- The case ties together a slide's motor, screw housing, guide tray and the next joint's brackets.
- Datum: x along the link, z up from its centre line. The case fills x = −28 to −2.
- Slide servo on the front face: shaft at z = 12.45, horn 20.5 mm across, M2.5 threads at y = ±11, z = 20.45 and −19.55.
- Gear on that horn: 35.2 mm across. It meshes with a pinion at z = 38.85.
- Screw housing on z = 29.5: M3 screws at x = −9.5, 2 mm dowels at x = −4.5, all at y = ±17.75.
- Sliding plate through the case: 32 mm wide, z = −27.6 to −23.6, with a rail below it.
- Joint brackets on the back: M2.5 at y = ±19.6, z = ±25.
- Tray on z = −30: M2.5 at x = −17, y = ±19.6.
- Side plates on y = ±23: M2.5 at x = −4.5, z = 11 and −12.
- Loads: 10.6 N m about y, from the pitch joint behind; 10.6 N m about z, from the yaw joint ahead; 140 N along x.
- Seven yearly, indoors.

Five neighbours must stay square to each other, so the case is one block of 6061-T6, 26 × 46 × 59.5 mm, milled mostly from the back.

The torque about y arrives as a couple between the two rows of bracket screws: 10.6 / 0.05 = 212 N a row, or 106 N a screw. The torque about z acts between their two columns: 10.6 / 0.0392 = 270 N a column, or 135 N a screw. With both at their peaks, and a quarter of the 140 N, one screw takes 106 + 135 + 35 = 276 N. Solid corners take those screws, with 5 mm of thread. The lower two are legs 6.4 mm wide, and they also hold the tray's screws. Between the corners the side walls are 2 mm thick.

A 5 mm floor at the front carries the servo. Its 21 mm hole passes the horn. The gear turns in a round pocket of 18.2 mm radius, which leaves 0.6 mm round the teeth. The top is open over 29 mm, because the gear reaches z = 30.05 to meet its pinion.

The slot below is 33.2 mm wide, so the sliding plate has 0.6 mm at each side and 1 mm above.

The part in FreeCAD (millimetres):

```python
"""Rear gear case."""

import FreeCAD as App
import Part
from FreeCAD import Vector

PITCH_OF = {2: 0.4, 2.5: 0.45, 3: 0.5, 4: 0.7, 8: 2}
CLEAR = {2: 2.2, 2.5: 2.7, 3: 3.4}
CUTTER_R = 3.2  # inside corners of milled pockets


class Area:
    def __init__(self, x0, x1, y0, y1, r=CUTTER_R):
        self.x0, self.x1, self.y0, self.y1, self.r = x0, x1, y0, y1, r


class Holes:
    def __init__(self, spots, along, d, depth, kind="clear"):  # kind: clear, reamed, seat (reamed, blind), tapped or blind (tapped)
        self.spots, self.along, self.d, self.depth, self.kind = spots, along, d, depth, kind


UP = Vector(0, 0, 1)
DOWN = Vector(0, 0, -1)
AHEAD = Vector(1, 0, 0)
BOTH = (-1, 1)


def from_both_sides(spots, half, d, depth, kind):
    """The same holes, at (x, z), into the faces at y = -half and y = half."""
    return [Holes([(x, s * half, z) for x, z in spots], Vector(0, -s, 0), d, depth, kind) for s in BOTH]


def drilled_depth(holes):
    return holes.depth + 4 * PITCH_OF[holes.d] if holes.kind == "blind" else holes.depth


class Servo:
    def __init__(self, width, length, depth, nose, horn_d, horn_out, horn_t):
        self.width, self.length, self.depth, self.nose = width, length, depth, nose
        self.horn_d, self.horn_out, self.horn_t = horn_d, horn_out, horn_t


JOINT = Servo(33.5, 58.5, 44, 13.75, 26, 2.6, 4.6)  # Dynamixel X540 envelope
SLIDER = Servo(28.5, 46.5, 34, 11.25, 20.5, 2, 4)  # Dynamixel X430 envelope
HORN_FACE = JOINT.depth / 2 + JOINT.horn_out
SLIDER_FACE = [(x, s * 11) for x in (8, -32) for s in BOTH]
FRONT_WALL = 60  # of the front gear case, from its pitch axis; this case is as deep, but its own pitch axis lies at x = -73
MODULE = 0.8  # spur stage
GEAR_TEETH = 42
PINION_TEETH = 24
CENTRES = MODULE * (GEAR_TEETH + PINION_TEETH) / 2
SERVO_FACE = -2
GEAR_ROOM_R = MODULE * (GEAR_TEETH + 2) / 2 + 0.6
GUIDE_T = 4
BOX_HALF = 23
REAR_SCREW = 38.85
REAR_INNER = 29.5
BOLT_SPOTS, DOWEL_SPOTS = ([(x, s * 17.75) for s in BOTH] for x in (-9.5, -4.5))
DOWEL = 2
DOWEL_IN = 3.5
BRACKET_REACH = 32
CASE_BACK = BRACKET_REACH - FRONT_WALL
CASE_FLOOR = SERVO_FACE - 5
HORN_PASS = SLIDER.horn_d + 0.5
REAR_AXIS = REAR_SCREW - CENTRES
BOLT_TAP, DOWEL_SEAT = (3, 5.5, "blind"), (DOWEL, DOWEL_IN + 1, "seat")
REAR_MOUNT_HOLES = [Holes([(x, y, REAR_INNER) for x, y in spots], DOWN, *hole) for spots, hole in ((BOLT_SPOTS, BOLT_TAP), (DOWEL_SPOTS, DOWEL_SEAT))]
REAR_FOOT = -30
FORK_HALF = 16
HORN_SEAT = Holes([(0, 0, GUIDE_T)], DOWN, JOINT.horn_d + 0.06, 1)  # in the sliding plate, for the horn of the joint ahead
FORK_LOW = HORN_SEAT.depth - HORN_FACE
LEG = FORK_HALF + 0.6
LEG_MID = 19.6
REAR_WAY = Area(-LEG, LEG, REAR_FOOT - 7, 0, 5.5)
REAR_THROAT = Area(-14.5, 14.5, REAR_AXIS, REAR_INNER + 7, 5.5)
REAR_HOLLOW = Area(2 - BOX_HALF, BOX_HALF - 2, -18, 20)
REAR_WINDOW = Area(-14, 14, -15, -1)  # the servo covers it
REAR_NOTCH = Area(-LEG, LEG, REAR_FOOT - 8, FORK_LOW + 1, 1.6)
ANGLE_ROW = 25
FOOT_SPOT = -17
CASE_SIDE_SPOTS = [((CASE_FLOOR + SERVO_FACE) / 2, z) for z in (11, -12)]
REAR_SERVO_HOLES = Holes([(CASE_FLOOR, y, REAR_AXIS + z) for z, y in SLIDER_FACE], AHEAD, CLEAR[2.5], SERVO_FACE - CASE_FLOOR)
REAR_ANGLE_HOLES = Holes([(CASE_BACK, s * LEG_MID, t * ANGLE_ROW) for t in BOTH for s in BOTH], AHEAD, 2.5, 5, "blind")
REAR_FOOT_HOLES = Holes([(FOOT_SPOT, s * LEG_MID, REAR_FOOT) for s in BOTH], UP, 2.5, 5, "blind")
REAR_SIDE_HOLES = from_both_sides(CASE_SIDE_SPOTS, BOX_HALF, 2.5, 4.5, "blind")


def areas(depth, *shapes):
    """Rounded rectangles, extruded ahead from the back of the case."""
    blocks = []
    for a in shapes:
        box = Part.makeBox(depth, a.x1 - a.x0, a.y1 - a.y0, Vector(CASE_BACK, a.x0, a.y0))
        blocks.append(box.makeFillet(a.r, [e for e in box.Edges if e.BoundBox.XLength > depth / 2]))
    return blocks


def drill(part, *patterns):
    """Cuts hole patterns into the part."""
    tools = []
    for holes in patterns:
        for spot in holes.spots:
            tools.append(Part.makeCylinder(holes.d / 2, holes.depth, Vector(*spot), holes.along))
            if holes.kind == "blind":
                tools.append(Part.makeCylinder((holes.d - PITCH_OF[holes.d]) / 2, drilled_depth(holes), Vector(*spot), holes.along))
    return part.cut(tools)


back = Vector(CASE_BACK, 0, REAR_AXIS)
case = areas(SERVO_FACE - CASE_BACK, Area(-BOX_HALF, BOX_HALF, REAR_FOOT, REAR_INNER, 1))[0]

# the room for the gears
room = areas(CASE_FLOOR - CASE_BACK, REAR_WAY, REAR_HOLLOW, REAR_THROAT)
room.append(Part.makeCylinder(GEAR_ROOM_R, CASE_FLOOR - CASE_BACK, back, AHEAD))
case = case.cut(room).removeSplitter()

# the ways for the horn and the sliding plate
ways = areas(SERVO_FACE - CASE_BACK, REAR_NOTCH, REAR_WINDOW)
ways.append(Part.makeCylinder(HORN_PASS / 2, SERVO_FACE - CASE_BACK, back, AHEAD))
case = case.cut(ways).removeSplitter()

case = drill(case, REAR_SERVO_HOLES, REAR_ANGLE_HOLES, REAR_FOOT_HOLES, *REAR_SIDE_HOLES, *REAR_MOUNT_HOLES)

result = case.removeSplitter()
Part.show(result)
```
